This piece closes the underside of a drone's left front arm, stands it on the ground and clicks the arm open and shut. Datum in mm: pivot axis, x outward along the arm, z up from the motor pod's underside.

The arm's lower edge is at z 1.3 from x 17.5 outward and z 5.5 inside x 13.5. Its half width is 5.3 less 0.01x, with 1.2 walls; the pod is 19.4 across at x 75.5. The arm's root is round, 12.6 across about x -0.3, and holds a pivot eye 7.9 across about the same centre. From the eye to x 22 thicker walls leave a channel 6 wide, up to z 9. Screw bosses for 1.4 mm screws end at z 2.6, at x 27 and 58.

A hollow spigot reaches down to z -6, centred 10.6 from the pod's axis, 25° clockwise of the arm's line from above. Its tip is 3.5 radially by 5.3. The ground is at z -35 and pushes up with 6 N.

The pivot post's foot is 6.4 across. The body's floor, z 4.15, has two dimples 4.5 from the pivot, 2.1 across and 0.9 deep, each 6° beyond one of the arm's two stops. Hold the arm with about 0.05 N m. 100,000 a year.

Cover, leg and click spring can be one ABS moulding, which saves a spring and its assembly.

The cover is a plate 1.3 mm thick that steps up to follow the arm's edge near the pivot. Two rails 1.2 mm high fit inside the arm's walls and locate it before the two screws go in.

The leg tapers from 6.8 x 8.6 mm at the top to 3.6 x 5.4 mm at the ground. It is hollow down to z -25, with 1.1 mm walls, so that it doesn't sink there in moulding. The arm's spigot fits inside with 0.12 mm of play and takes side knocks that the screws would otherwise carry. Below z -25 a solid end would be up to 4.4 x 6.2 mm thick and would sink, so a second core hollows it from the ground face. This pocket is 1.4 x 3.2 mm at its mouth and 8.5 mm deep, which leaves walls of 1.1 mm at the ground and 1.6 mm at the pocket's end, and 1.5 mm between the two hollows.

The click tongue is cut free by 1 mm slits. It is 5.4 mm wide and 18.1 mm long, 2.4 mm thick at its root and 1.7 mm at the tip. Lifting the 0.95 mm bump right out strains the root by about 3 x 2.4 x 0.95 / (2 x 17.5²) = 1.1%, which ABS can take briefly. Cracks would start from square corners beside the root, so the slits' ends are rounded to a 0.5 mm radius.

The tongue never quite relaxes. At either stop the bump rests about 0.6 mm up its dimple's flank, which presses the arm against the stop but keeps the root at 3 x 2.4 x 0.6 / (2 x 17.5²) = 0.7%. ABS creeps under that: if a third of the bend sets, the hold falls by about 0.2 / 0.95, a fifth. Measure the hold on arms that have been stored warm before the tongue's thickness is settled.

The tongue ends at x 3.9, 0.25 mm clear of the arm's pivot eye, because the cover can shift 0.1 mm on its screws. A tip at x 3.7 would clear the eye by only 0.05 mm, and could rub there and stick.

CAD program (CadQuery, mm):

```python
"""Leg cover left."""

import math
import cadquery as cq

WALL = 1.2
DRAFT = math.tan(math.radians(1))
CLEAR_D = 1.6
HEAD_ROOM_D = 3.0
SCREW_SEAT = 1.2
FRONT_PIVOT = (25.2, -45.2, 35)
ARM_LENGTH = 75.5
ROOT_R = 6.3
ROOT_Z = 4.2
COVER_T = 1.3
ROOT_AT = (-0.3, 0)  # root and eye lie behind the pivot, which leaves the detent its room
POST_D = 5.3
POST_FOOT = 0.5
BEAM_HALF = 5.3
BEAM_TAPER = 0.01
FRONT_JOG = (13.5, 17.5)
POD_R = 9.7
POD_H = 8
COVER_SCREWS, COVER_BOSS_D, COVER_SEAT_Z = (27, 58), 4.8, 1.4
RAIL_FROM, RAIL_TO, RAIL_H = 32, 53, 1.2
CLICK_R, CLICK_ROOT, CLICK_TIP, CLICK_W, CLICK_T, CLICK_TIP_T = 4.5, 22, 3.9, 5.4, 2.4, 1.7  # detent tongue: 1% strain at full lift
BUMP_D = 2.2
BUMP_TIP_D = 0.7
BUMP_H = 0.95
LEG_TURN, LEG_EDGE, LEG_WALL, LEG_CORE_Z = -25, 0.7, 1.1, -25
LEG_POCKET = 8.5  # depth of the second core, from the ground face
LEG_ROWS = [(-FRONT_PIVOT[2], 8.7, 12.3, 2.7), (ROOT_Z, 7.2, 14, 4.3)]  # z, inner and outer radius, half width
POD = (ARM_LENGTH, 0)


def cone(at, z0, z1, d0, d1):
    return cq.Solid.makeCone(d0 / 2, d1 / 2, abs(z1 - z0), cq.Vector(at[0], at[1], z0), cq.Vector(0, 0, z1 - z0))


def peg(at, root, tip, d):
    """A drafted boss or bore, d across at its tip."""
    return cone(at, root, tip, d + 1.5 * abs(tip - root) * DRAFT, d)


def beam_half(x):
    return BEAM_HALF - BEAM_TAPER * x


def stalk(rows, d=0):
    """A leg through rows of (z, inner and outer radius, half width)."""
    e = LEG_EDGE
    wires = []
    for z, a, b, w in rows:
        outline = [(a + d, d - w), (b - d - e, d - w), (b - d, d - w + e), (b - d, w - d - e), (b - d - e, w - d), (a + d, w - d)]
        wires.append(cq.Wire.makePolygon([cq.Vector(x, y, z) for x, y in outline], close=True))
    leg = cq.Solid.makeLoft(wires, True)
    return cq.Workplane(obj=leg).rotate((0, 0, 0), (0, 0, 1), LEG_TURN).translate((*POD, 0))


def stalk_core(rows, z):
    a, b = rows
    return stalk([tuple(u + (v - u) * (h - a[0]) / (b[0] - a[0]) for u, v in zip(a, b)) for h in (z, b[0] + 1)], LEG_WALL)


def leg_pocket():
    """The drafted core that hollows the leg's end from the ground face."""
    z, a, b, w = LEG_ROWS[0]
    return stalk([(h, a + (h - z) * DRAFT, b - (h - z) * DRAFT, w - (h - z) * DRAFT) for h in (z - 1, z + LEG_POCKET)], LEG_WALL)


jog, t, rim = FRONT_JOG, COVER_T, ROOT_Z + COVER_T


def section(x, top, thick):
    w = beam_half(x) - (top - t) * DRAFT
    points = [(-w, 0), (-w, thick - 0.35), (0.35 - w, thick), (w - 0.35, thick), (w, thick - 0.35), (w, 0)]
    return cq.Wire.makePolygon([cq.Vector(x, y, top - h) for y, h in points], close=True)


beam = cq.Solid.makeLoft(
    [
        section(0, rim, t),
        section(jog[0] - 0.5, rim, t),
        section(jog[0], rim, 1.8),
        section(jog[1] - 0.7, t + (rim - t) * 0.7 / (jog[1] - jog[0]), 1.7),
        section(jog[1], t, t),
        section(ARM_LENGTH - 7, t, t),
    ],
    True,
)
cover = (
    cq.Workplane(obj=beam)
    .union(peg(ROOT_AT, rim, ROOT_Z, 2 * ROOT_R))
    .union(cone(POD, 0, 0.45, 2 * POD_R - 0.8, 2 * POD_R))
    .union(cq.Workplane("XY", origin=(*POD, 0.45)).circle(POD_R).extrude(t - 0.45))
)

leg = stalk(LEG_ROWS).cut(cone(POD, t, POD_H, 2 * POD_R + 0.1, 2 * POD_R + 0.3))
cover = cover.union(leg).cut(stalk_core(LEG_ROWS, LEG_CORE_Z)).cut(leg_pocket())

# detent tongue with its bump
h, end = CLICK_W / 2, COVER_SCREWS[0] - 1.6
tongue = (
    cq.Workplane("XZ")
    .polyline([
        (CLICK_TIP, ROOT_Z + 0.5), (jog[0], ROOT_Z + 0.5), (jog[1], 0.5), (end, 0.5), (end, CLICK_T),
        (jog[1] + 1, CLICK_T), (jog[0] + 1, ROOT_Z + CLICK_T - 0.2), (CLICK_TIP, ROOT_Z + CLICK_TIP_T),
    ])
    .close()
    .extrude(h, both=True)
)
cover = cover.union(tongue).union(cone((CLICK_R, 0), ROOT_Z, ROOT_Z - BUMP_H, BUMP_D, BUMP_TIP_D))

post_hole = cq.Workplane("XY").circle((POST_D + 2 * POST_FOOT + 0.3) / 2).extrude(POD_H)
slot = (
    cq.Workplane("XY", origin=(0, 0, -1))
    .polyline([
        (0, -h - 1), (CLICK_ROOT, -h - 1), (CLICK_ROOT, -h), (CLICK_TIP, -h),
        (CLICK_TIP, h), (CLICK_ROOT, h), (CLICK_ROOT, h + 1), (0, h + 1),
    ])
    .close()
    .extrude(POD_H + 1)
)
# round ends, so that no crack starts beside the root
slot_ends = (
    cq.Workplane("XY", origin=(0, 0, -1))
    .pushPoints([(CLICK_ROOT, -h - 0.5), (CLICK_ROOT, h + 0.5)])
    .circle(0.5)
    .extrude(POD_H + 1)
)
cover = cover.cut(post_hole).cut(slot).cut(slot_ends)


# locating rails and screw seats
def edge(x):
    return beam_half(x) - WALL - 0.1


rail = (
    cq.Workplane("XY", origin=(0, 0, t))
    .polyline([(RAIL_FROM, edge(RAIL_FROM) - 0.9), (RAIL_TO, edge(RAIL_TO) - 0.9), (RAIL_TO, edge(RAIL_TO)), (RAIL_FROM, edge(RAIL_FROM))])
    .close()
    .extrude(RAIL_H)
)
cover = cover.union(rail).union(rail.mirror("XZ"))

screws = [(x, 0) for x in COVER_SCREWS]
for at in screws:
    cover = cover.union(peg(at, t, COVER_SEAT_Z + SCREW_SEAT, COVER_BOSS_D))
cover = (
    cover
    .cut(cq.Workplane("XY").pushPoints(screws).circle(HEAD_ROOM_D / 2).extrude(COVER_SEAT_Z))
    .cut(cq.Workplane("XY").pushPoints(screws).circle(CLEAR_D / 2).extrude(POD_H))
)

result = cover
```
